- Holds up to four round 4 mm magnetic sensors on the front of a small pneumatic gripper, each adjustable in height.
- Datum: foot of the gripper's flat front face, on its centre line. The face is 42 mm wide.
- Magnets pass behind the face at heights 7 to 24 and 33 to 48 mm.
- Fixing threads in the face: M3 at x ±17.5, height 59.4.
- Air fittings to leave free: M5 ports at x ±12.5, height 14, and x ±14, height 33. Elbows there are 10 mm square and point outward.
- Two M3 mounting screws at x ±17.5, height 42, must stay within reach of a key.
- A turning stop passes above height 74.
- Coolant mist and chips; no load beyond knocks.
- 600 a year.

The sensors need an undercut slot over the whole height, and an extruded profile gives that with no slot milling. I use 6063, black anodised, cut to 68.2 mm; the ends, the outline and the holes are milled.

Two C-slots of Ø4.2 lie 5.1 apart. Their mouths are 3.4 wide, so a 4 mm sensor slides in from the end and cannot fall out forwards. Only 0.9 mm of metal lies behind each slot, which keeps the sensors close to the magnets.

The plate is a T. Its stem is 10.8 wide and passes between the elbows with at least 2.1 mm to spare on each side. The shoulders start at 38.5, just above the upper elbows, and reach out to the countersunk M3 screws. Two 6 mm holes let a key through to the mounting screws.

CAD program (FreeCAD, mm):

```python
"""Sensor plate. Carries up to four magnetic sensors in its C-slots. Origin: foot of its back."""

import FreeCAD as App
import Part
from FreeCAD import Vector
from math import sqrt

EDGE = 0.3          # broken outside edges
BODY_W = 42
LOWER_H = 27.5
MOUNT_X = 17.5
CROSS_BOLT_Z = 14.5
RAIL_T, RAIL_H, RAIL_SHOULDER_Z, RAIL_STEM_W, RAIL_FILLET = 5, 68.2, 38.5, 10.8, 4
C_SLOT_X, C_SLOT_D, C_SLOT_MOUTH, C_SLOT_Y = 2.55, 4.2, 3.4, 3      # the sensor still slides in a profile that is 0.15 under size
RAIL_SCREW_Z = 59.4
RAIL_SCREW_HOLE = dict(d=3.2, depth=RAIL_T, lead=1.5)
RAIL_ACCESS_HOLE = dict(d=6, depth=RAIL_T)


def pair(x, y, z):
    """A point and its mirror image, left and right."""
    return [Vector(-x, y, z), Vector(x, y, z)]


def drill(piece, points, d, depth, lead=0):
    """Cuts through holes into the piece, from points on its -Y face; lead is the chamfer at the mouth."""
    inward = Vector(0, 1, 0)
    for p in points:
        piece = piece.cut(Part.makeCylinder(d / 2, depth + 0.5, p, inward))
        if lead:
            piece = piece.cut(Part.makeCone(d / 2 + lead, d / 2, lead, p, inward))
    return piece


RAIL_HOLES = [(RAIL_SCREW_HOLE, pair(MOUNT_X, -RAIL_T, RAIL_SCREW_Z)), (RAIL_ACCESS_HOLE, pair(MOUNT_X, -RAIL_T, LOWER_H + CROSS_BOLT_Z))]


def rail_bar():
    """The full-width bar with its broken edges."""
    w = BODY_W / 2
    corners = [(-w + EDGE, 0), (-w, -EDGE), (-w, -RAIL_T + EDGE), (-w + EDGE, -RAIL_T),
               (w - EDGE, -RAIL_T), (w, -RAIL_T + EDGE), (w, -EDGE), (w - EDGE, 0)]
    points = [Vector(x, y, 0) for x, y in corners]
    return Part.Face(Part.makePolygon(points + points[:1])).extrude(Vector(0, 0, RAIL_H))


def c_slot(x):
    """The room a sensor takes: a round channel, open to -Y."""
    r, half = C_SLOT_D / 2, C_SLOT_MOUTH / 2
    lip_y = -C_SLOT_Y - sqrt(r**2 - half**2)
    open_y = -C_SLOT_Y - RAIL_T
    left, right = Vector(x - half, lip_y, 0), Vector(x + half, lip_y, 0)
    left_end, right_end = Vector(x - half, open_y, 0), Vector(x + half, open_y, 0)
    outline = Part.Wire([
        Part.LineSegment(left_end, left).toShape(),
        Part.Arc(left, Vector(x, -C_SLOT_Y + r, 0), right).toShape(),
        Part.LineSegment(right, right_end).toShape(),
        Part.LineSegment(right_end, left_end).toShape(),
    ])
    return Part.Face(outline).extrude(Vector(0, 0, RAIL_H))


def rail_outline(width=BODY_W):
    """The T that leaves the ports free, drawn in (x, z) and as thick as the rail."""
    half = [(RAIL_STEM_W / 2, 0), (RAIL_STEM_W / 2, RAIL_SHOULDER_Z), (width / 2, RAIL_SHOULDER_Z), (width / 2, RAIL_H)]
    points = [Vector(x, 0, z) for x, z in half + [(-x, z) for x, z in half[::-1]]]
    tee = Part.Face(Part.makePolygon(points + points[:1])).extrude(Vector(0, -RAIL_T, 0))
    inner_corners = [e for e in tee.Edges
                     if abs(abs(e.CenterOfMass.x) - RAIL_STEM_W / 2) < 1e-3
                     and abs(e.CenterOfMass.z - RAIL_SHOULDER_Z) < 1e-3]
    return tee.makeFillet(RAIL_FILLET, inner_corners)


plate = rail_bar()
for x in (-C_SLOT_X, C_SLOT_X):
    plate = plate.cut(c_slot(x))
plate = plate.common(rail_outline()).removeSplitter()
for hole, points in RAIL_HOLES:
    plate = drill(plate, points, **hole)

result = plate
Part.show(result)
```
